In a skid-steer rover a wheel hub sits outside the hull wall and its gearmotor inside. This part joins them in line. Distances count inward from the inner face of the wall's 8 mm sheet stack.

- Hub: a 90 mm spigot stands 6 mm past the datum. Six M8 screws on a 120 mm circle come from outside; the two at 120 and 240 degrees go on into a plate behind this part.
- That plate, with its shim, bears 12 mm from the datum and leaves room for 92 mm across. It is open at one side, and slides in across the axis once this part is in place.
- Two M5 screws on a 110 mm circle, at 90 and 270 degrees, must hold the gearmotor while the hub is off.
- Gearbox: face at 78 mm, 80 mm pilot 4.5 mm high, four M6 screws on a 100 mm circle from inside, at 45, 135, 225 and 315 degrees.
- A 65 mm coupling turns between them and allows 0.15 mm of misalignment.
- Peak torque 180 N m; gearmotor 6.2 kg.
- Eight a year.

Alignment matters more than strength here. The coupling forgives 0.15 mm, so the 90 mm and 80 mm centring bores are cut in one chucking. That makes it a turned part, and eight a year would not repay a casting.

The 80 mm bore runs the whole way from the gearbox to the spigot's seat and leaves 7.5 mm round the coupling. Outside, an 88 mm waist passes the plate's opening. Its 4 mm wall carries 180 N m at 4 MPa of shear.

A 138 × 12 mm flange presses the sheets against the hub. Four of its holes are tapped M8, with 12 mm of thread; the two at 120 and 240 degrees are plain 9 mm, because those screws pull on the plate behind. Two M5 threads hold the gearmotor alone. The other flange, 112 × 12 mm, is tapped for the gearbox. 6061-T6 turns and taps well and keeps the weight down.

CAD program (build123d, mm):

```python
"""Gearbox bell. Centres the gearbox on the hub's spigot, and clamps the wall's sheets against the hub's flange.
z = 0 is the outer face of the sheets and z points outward, so the brief's datum lies at z = -8."""

import math
from build123d import *

WALL = 4
HUB_SPIGOT = 90
HUB_CIRCLE = 120
HUB_FLANGE_D = 138
SPIGOT_END = -14
BELL_FLANGE_T, BELL_WAIST_D, BELL_END_D, BELL_END_T = 12, 88, 112, 12
BELL_SCREW_CIRCLE = 110
GEARBOX_FACE = -86
GEARBOX_PILOT = 80
GEARBOX_CIRCLE = 100
CLEAR = {3: 3.4, 4: 4.5, 5: 5.5, 6: 6.6, 8: 9, 10: 11, 12: 13}


def polar(radius, angle):
    return radius * math.cos(math.radians(angle)), radius * math.sin(math.radians(angle))


def circle_of(d, count, start=0):
    return [polar(d / 2, start + 360 * k / count) for k in range(count)]


TIE_HOLES, BELL_THREADS = ([polar(HUB_CIRCLE / 2, angle) for angle in angles] for angles in ((120, 240), (0, 60, 180, 300)))
BELL_SCREWS = circle_of(BELL_SCREW_CIRCLE, 2, 90)


def turned(profile, mode=Mode.ADD):
    """A body of revolution about z, through points (diameter, z)."""
    with BuildSketch(Plane.XZ) as sketch:
        Polygon(*[(d / 2, z) for d, z in profile], align=None)
    revolve(sketch.sketch, Axis.Z, mode=mode)


def rod(d, start, end, plane=Plane.XY, at=((0, 0),), mode=Mode.ADD):
    """Cylinders square to a plane, from one level to another."""
    with BuildSketch(plane.offset(start)) as sketch:
        with Locations(*at):
            Circle(d / 2)
    extrude(sketch.sketch, end - start, mode=mode)


def bore(d, start, end, plane=Plane.XY, at=((0, 0),)):
    rod(d, start, end, plane, at, Mode.SUBTRACT)


BELL_FACE = -2 * WALL
BELL_WAIST = (BELL_FACE - BELL_FLANGE_T, GEARBOX_FACE + BELL_END_T)
BELL_BORE = [(HUB_SPIGOT + 1, BELL_FACE), (HUB_SPIGOT, BELL_FACE - 0.5), (HUB_SPIGOT, SPIGOT_END - 1), (GEARBOX_PILOT, SPIGOT_END - 1), (GEARBOX_PILOT, GEARBOX_FACE + 1.5),
             (GEARBOX_PILOT + 1.5, GEARBOX_FACE)]

with BuildPart() as bell:
    turned(BELL_BORE + [(BELL_END_D, GEARBOX_FACE), (BELL_END_D, BELL_WAIST[1]), (BELL_WAIST_D, BELL_WAIST[1]), (BELL_WAIST_D, BELL_WAIST[0]),
                        (HUB_FLANGE_D, BELL_WAIST[0]), (HUB_FLANGE_D, BELL_FACE)])
    bore(CLEAR[8], BELL_WAIST[0], BELL_FACE, at=TIE_HOLES)
    bore(8, BELL_WAIST[0], BELL_FACE, at=BELL_THREADS)
    bore(5, BELL_WAIST[0], BELL_FACE, at=BELL_SCREWS)
    bore(6, GEARBOX_FACE, BELL_WAIST[1], at=circle_of(GEARBOX_CIRCLE, 4, 45))

result = bell.part
```
